A ride-on scooter hangs its footrests from two lower rails. This member ties a lower rail to the top rail above it, so that the lower rail doesn't sag when a rider mounts.

- Datum: the point on the lower rail's top face where the member starts. It ends on the top rail's underside, 254.5 mm higher and 147 mm further back.
- Both rails are galvanised and painted mild steel tube, 25 mm wide, with level faces; the frame is welded.
- Load along the member: up to 0.9 kN of pull from the footrest, or 0.9 kN of push from the saddle.
- Dry indoor and park use.
- 600 a year.

The member only pulls or pushes along its length, so a thin round tube will do. I take 10 × 1 mm mild steel, which welds to the rails once their zinc is ground off at the joints, and is well inside their 25 mm width.

Its section is 28 mm², so 0.9 kN gives 32 MPa. The push could buckle it: over 294 mm the tube holds π² × 210,000 × 290 / 294² = 7 kN, nearly eight times the load.

The rise and the offset set a lean of 30°. Both ends are sawn to that same angle, parallel to each other, so they sit flat on the level faces and the saw needs only one setting. There are no holes or bends.

CAD program (build123d, mm):

```python
"""Rear brace, drawn lying along x. The origin is the datum on the lower rail, and +x runs up the brace to the top rail."""

import math
from build123d import *

TUBE = 25
RAIL_H = 40
TOP_H = 30
RAIL_Z = 348
TOP_Z = 640
RAIL_TOP = RAIL_Z + RAIL_H / 2
FRAME_TOP = TOP_Z + TUBE / 2
TOP_UNDER = FRAME_TOP - TOP_H
BRACE_TUBE = (10, 1)
REAR_BRACE = (508, 30)


def support(d, wall, length, mitre):
    """A round tube along x, its foot at the origin cut so many degrees (mitre) off square."""
    with BuildPart() as tube:
        with BuildSketch(Plane.YZ.offset(length)):
            Circle(d / 2)
            Circle(d / 2 - wall, mode=Mode.SUBTRACT)
        extrude(amount=-length - d)
        split(bisect_by=Plane.YZ.rotated((0, mitre, 0)))
    return tube.part


lean = REAR_BRACE[1]

d, wall = BRACE_TUBE
length = (TOP_UNDER - RAIL_TOP) / math.cos(math.radians(lean))
with BuildPart() as tube:
    add(support(d, wall, length + d, -lean))
    split(bisect_by=Plane(Location((length, 0, 0), (0, 90 - lean, 0))), keep=Keep.BOTTOM)

result = tube.part
```
